Spine of a 57 mm microphone; it also earths the housing. Z runs up the axis.

- M22 x 1 outside thread: an end ring at Z 15.5 to 22.5 pulls down with 500 N; a nut engages from Z 7 to 14.8.
- Male XLR shell to IEC 61076-2-103: 15.8 mm bore from Z 2, insert at Z 18 to 31, key and latch toward +X. The insert's M2.5 screw, at Z 28.8, also holds an earthing leaf seated at X 12.5.
- Sleeve: 53 mm bore, slid on from below; its 3 mm groove, centred at Y 26, ends at Z 73.5.
- Head: underside Z 85, M2.5 at radius 23, at 20°, 105° and 255°, screwed from below.
- Round board: underside Z 79.2, M2.5 at radius 14.5, at 0°, 120° and 240°.
- Upright board: back at X 6.5, M2.5 at Y ±19.5, Z 37.5 and 69.5.
- Four wires pass at X 2, spread from Y -3.8 to 3.8.
- 20,000 yearly.

So many seats on one piece call for a casting. I use zinc, die-cast across the plane of the rails, with a slide at each end for stem and deck. Stem and bore are then turned, the thread is cut and the screw holes are drilled.

Two rails, 7 by 3 mm, join hub and deck at Y ±19.5, in line with the upright board's screws, so its bosses stand directly on them. The end ring's 500 N gives 500/42 = 12 MPa of plain pull. Gussets 5 mm thick lead it from the hub out to the rails.

The thread runs from Z 7 to 24, above a plain 20 mm tip that guides the nut on. A keyway and a latch window face +X.

The deck is 52.6 mm across, 0.2 mm clear of the sleeve all round, with a pip for the groove. Three posts rise to Z 85 for the head and three short bosses to Z 79.2 for the board. A slot of 13 by 4 mm passes the wires.

CAD program (CadQuery, mm):

```python
"""Chassis."""

import cadquery as cq
from math import cos, radians, sin, tan

DRAFT = 1
LEAN = tan(radians(DRAFT))
SEAM_Z = 85
SLEEVE_BORE = 26.5
PIP_AT = 26
PIP_R = 1.5
CAST_PLAY = 0.2
STEM_Z = 2
TIP_R = 10
THREAD_D = 22
THREAD_Z = 7
RELIEF_Z = 24
RELIEF_R = 10.2
HUB_Z, HUB_TOP, HUB_R, RAIL_Y, RAIL_W, RAIL_T = 26, 32, 12, 19.5, 7, 3
GUSSET_Y, GUSSET_LOW, GUSSET_TOP, GUSSET_T = 8.5, 35, 42, 5
DECK_Z, DECK_TOP, POST_AT, BOSS_AT = 74.5, 77, 23, 14.5
POSTS = [(POST_AT * cos(radians(angle)), POST_AT * sin(radians(angle))) for angle in (20, 105, 255)]  # two stand by the rails; the head fits one way only
WIRE_X = 2
XLR_BORE = 15.8
XLR_Z = 18
XLR_SCREW_Z = 28.8
XLR_SEAT_X = 12.5
KEYWAY_W, LATCH_Z, LATCH_H = 3.2, 4.5, 2.5
SWITCH_BOARD_Z = 79.2
SCREW_HOLE = 2.7
AMP_X = 6.5
AMP_Z = 53.5
AMP_SCREW_PITCH = 32


def turned(*points):
    """Revolves a polygon of (radius, height) about Z."""
    return cq.Workplane("XZ").polyline(points).close().revolve(360, (0, 0, 0), (0, 1, 0))


def pin(places, r, z0, z1, angle=DRAFT):
    """A drafted boss or core pin at each of the places, of radius r at its root z0."""
    height = abs(z1 - z0)
    cone = cq.Solid.makeCone(
        r, r - height * tan(radians(angle)), height, cq.Vector(0, 0, z0), cq.Vector(0, 0, z1 - z0)
    )
    return places.eachpoint(lambda loc: cone.moved(loc), True)


def under_deck(x):
    return DECK_Z + abs(x) * LEAN


def amp_screws():
    return cq.Workplane("YZ", origin=(0, 0, AMP_Z)).rarray(2 * RAIL_Y, AMP_SCREW_PITCH, 2, 2)


def stem_core():
    keyway = (  # keyway for the plug
        cq.Workplane("XY")
        .center(XLR_BORE / 2, 0)
        .rect(2.4, KEYWAY_W)
        .extrude(XLR_Z, taper=DRAFT / 2)
    )
    return pin(cq.Workplane("XY"), XLR_BORE / 2 - 0.25, 0, HUB_TOP + 2, 0.7).union(keyway)


def make_chassis_casting():
    rim, rail_out, rail_in = SLEEVE_BORE - CAST_PLAY, RAIL_Y + RAIL_W / 2 + 0.5, RAIL_Y - RAIL_W / 2 - 0.5
    deck_plane = cq.Workplane("XY", origin=(0, 0, DECK_TOP))

    # deck, with the pip that keys the sleeve
    deck = deck_plane.circle(rim).extrude(DECK_Z - DECK_TOP - 1)
    pip = deck_plane.center(0, PIP_AT).circle(PIP_R - CAST_PLAY).extrude(DECK_Z - DECK_TOP - 1)
    below = (
        cq.Workplane("XZ")
        .polyline([(-30, 0), (30, 0), (30, under_deck(30)), (0, DECK_Z), (-30, under_deck(30))])
        .close()
        .extrude(30, both=True)
    )
    part = deck.union(pip).cut(below)

    # rails
    rail_h = DECK_Z + 1 - HUB_TOP
    rails = (
        cq.Workplane("YZ")
        .pushPoints([(-RAIL_Y, HUB_TOP + rail_h / 2), (RAIL_Y, HUB_TOP + rail_h / 2)])
        .rect(RAIL_W, rail_h)
        .extrude(RAIL_T / 2, both=True)
    )

    # gussets, which carry the end ring's pull from the hub to the rails
    gusset = (
        cq.Workplane("YZ")
        .moveTo(GUSSET_Y, HUB_Z + 0.5)
        .lineTo(rail_out - 5, HUB_Z + 0.5)
        .tangentArcPoint((rail_out, HUB_Z + 5.5), relative=False)
        .lineTo(rail_out, GUSSET_TOP)
        .lineTo(rail_in, GUSSET_TOP)
        .lineTo(GUSSET_Y, GUSSET_LOW)
        .close()
        .extrude(GUSSET_T / 2, both=True, taper=DRAFT)
    )
    part = part.union(rails).union(gusset).union(gusset.mirror("XZ"))
    part = part.union(pin(amp_screws(), 3, 0, AMP_X, 2))

    stem = turned(
        (0, STEM_Z - 0.5), (TIP_R + 0.4, STEM_Z - 0.2), (TIP_R + 0.4, THREAD_Z - 1), (THREAD_D / 2 + 0.4, THREAD_Z - 0.5),
        (THREAD_D / 2 + 0.4, HUB_Z - 0.5), (HUB_R, HUB_Z), (HUB_R, HUB_TOP - 0.5), (0, HUB_TOP + 1),
    )
    xlr_boss = pin(cq.Workplane("YZ", origin=(0, 0, XLR_SCREW_Z)), 2.7, XLR_BORE / 2, XLR_SEAT_X, 2)
    part = part.union(stem).union(xlr_boss).cut(stem_core())

    # window for the plug's latch, in line with its key
    window = (
        cq.Workplane("YZ", origin=(HUB_R, 0, LATCH_Z + LATCH_H / 2))
        .rect(KEYWAY_W, LATCH_H + 0.2)
        .extrude(XLR_BORE / 2 - HUB_R, taper=2)
    )
    part = part.cut(window)

    posts = cq.Workplane("XY").pushPoints(POSTS)
    part = part.union(pin(posts, 3.1, DECK_TOP, SEAM_Z))
    part = part.cut(pin(posts, 1.6, SEAM_Z, DECK_Z - 1))

    bosses = cq.Workplane("XY").polarArray(BOSS_AT, 0, 360, 3)
    part = part.union(pin(bosses, 3, DECK_TOP, SWITCH_BOARD_Z, 2))

    wire_slot = deck_plane.center(WIRE_X, 0).slot2D(13, 4, 90).extrude(DECK_Z - DECK_TOP - 1, taper=2)
    return part.cut(wire_slot)


bore = XLR_BORE / 2
machined = turned(
    (0, 0), (14, 0), (14, HUB_Z), (RELIEF_R, HUB_Z), (RELIEF_R, RELIEF_Z), (THREAD_D / 2, RELIEF_Z),
    (THREAD_D / 2, THREAD_Z + 1), (TIP_R, THREAD_Z), (TIP_R, STEM_Z), (bore, STEM_Z),
    (bore, HUB_TOP + 1), (0, HUB_TOP + 1),
)
amp_holes = amp_screws().circle(2.5 / 2).extrude(AMP_X + 1, both=True)
switch_holes = (
    cq.Workplane("XY", origin=(0, 0, DECK_TOP))
    .polarArray(BOSS_AT, 0, 360, 3)
    .circle(2.5 / 2)
    .extrude(4, both=True)
)
xlr_hole = (
    cq.Workplane("YZ", origin=(XLR_SEAT_X, 0, XLR_SCREW_Z))
    .circle(SCREW_HOLE / 2)
    .extrude(6, both=True)
)

result = make_chassis_casting().cut(machined).cut(amp_holes).cut(switch_holes).cut(xlr_hole)
```
